- Moves 6.9 L/s of sea water downward against about 0.5 m of head, at 2,850 rpm, anticlockwise seen from above. Weed and grit pass through.
- Datum: the hub's lower face, on the vertical shaft.
- Shaft: a cone of 1 in 10, 11.97 mm at the datum, narrowing upward to an M10 threaded end whose tip is 48 mm up.
- Key 3 mm wide and 12 mm long, centred 9 mm up, standing 1.2 mm out of the cone.
- A washer and a lock nut, 13.4 mm together, draw it down with 7.5 kN.
- Runs in a 91 mm bore. The fixed nose 2 mm below it is 42 mm across.
- Torque: 1.2 N m rated, 2.4 N m peak.
- 400 a year; must come off for seal changes.

A 40 mm hub continues the line of the nose below. Between it and the bore lie 5,250 mm², so the water needs 1.3 m/s. A pitch of 37 mm gives 1.76 m/s without slip, which leaves a quarter for slip and head.

Three blades span 96° each. Together that is 288°, so they do not overlap seen from above, and the casting die can part along them. They are up to 3.8 mm thick and thin toward both edges, with fillets at the root. The tips are 89.5 mm across and clear the bore by 0.75 mm, so the casting needs no tip turning.

I cast it in 316 and bore the cone to a gauge. At a friction of 0.15 the cone alone holds about 31 N m (7.5 kN / 0.2 × 0.15 × 5.5 mm), so the key in its broached slot is only a safeguard. The hub is 32 mm high, which leaves the nut fully threaded.

CAD program (CadQuery, mm):

```python
"""Propeller."""

import cadquery as cq

PLATE_T = 5
CRADLE_H = 318
BOWL_H = 82
BOWL_Z = CRADLE_H - PLATE_T - BOWL_H
STOCK = 1
HUB_D, HUB_H, HUB_BORE, HUB_GAP, HUB_LEAD = 40, 32, 10.2, 2, 0.3
VANE_SEAT = 22
NOSE_H = 60
NOSE_Z = BOWL_Z - VANE_SEAT
PROPELLER_Z = NOSE_Z + NOSE_H + HUB_GAP
BLADES, BLADE_D, BLADE_PITCH, BLADE_SPAN, BLADE_Z, BLADE_START = 3, 89.5, 37, 96, 9, 12
BLADE_T = (1.6, 2.8, 3.5, 3.8, 3.8, 3.2, 1.8)  # from the trailing to the leading edge
CONE_D, CONE_TAPER = 11.97, 1 / 10
HUB_CONE_L = (CONE_D - HUB_BORE) / CONE_TAPER
KEY_W = 3
KEYWAY_DEPTH = 1.4
KEY_Z = PROPELLER_Z + 9
KEY_R = (CONE_D - (KEY_Z - PROPELLER_Z) * CONE_TAPER) / 2  # the cone's radius at the key's middle, from which the keyway's depth counts


def blade_stations():
    """Place, height and thickness of each radial section of a right-handed blade."""
    angles = [k * BLADE_SPAN / (len(BLADE_T) - 1) for k in range(len(BLADE_T))]
    upright = cq.Location(cq.Plane.named("XZ"))
    return [
        (cq.Location((0, 0, 0), (0, 0, 1), a) * upright, BLADE_Z + BLADE_PITCH * a / 360, t)
        for a, t in zip(angles, BLADE_T)
    ]


def blade_section(z, t):
    hub, tip = HUB_D / 2, BLADE_D / 2
    side = [(hub - 3, 3), (hub - 0.5, 3), (hub + 0.3, 0), (tip, 0)]  # a face of the blade
    points = [(r, z - t / 2 - h) for r, h in side] + [(r, z + t / 2 + h) for r, h in side[::-1]]
    root = cq.selectors.BoxSelector((hub, -HUB_H, -1), (hub + 1, 2 * HUB_H, 1))
    return cq.Sketch().polygon(points + points[:1]).vertices(root).fillet(2)


def propeller_casting():
    blade = (
        cq.Workplane("XY")
        .placeSketch(*[blade_section(z, t).moved(place) for place, z, t in blade_stations()])
        .loft()
    )
    casting = (
        cq.Workplane("XY", origin=(0, 0, -STOCK))
        .circle(HUB_D / 2)
        .extrude(HUB_H + STOCK)
        .faces(">Z")
        .edges()
        .fillet(8)
    )
    for k in range(BLADES):
        casting = casting.union(blade.rotate((0, 0, 0), (0, 0, 1), BLADE_START + k * 360 / BLADES))
    return casting


bore, cone = HUB_BORE / 2, (CONE_D - HUB_LEAD * CONE_TAPER) / 2

# What a lathe takes away.
turned = (
    cq.Workplane("XZ")
    .polyline([
        (0, -5),
        (HUB_D, -5),
        (HUB_D, 0),
        (cone + HUB_LEAD, 0),
        (cone, HUB_LEAD),
        (bore, HUB_CONE_L),
        (bore, HUB_H + 5),
        (0, HUB_H + 5),
    ])
    .close()
    .revolve(360, (0, 0, 0), (0, 1, 0))
)
keyway = cq.Workplane("XY").box(KEY_R + KEYWAY_DEPTH, KEY_W, 3 * HUB_H, centered=(False, True, True))

result = propeller_casting().cut(turned).cut(keyway)
```
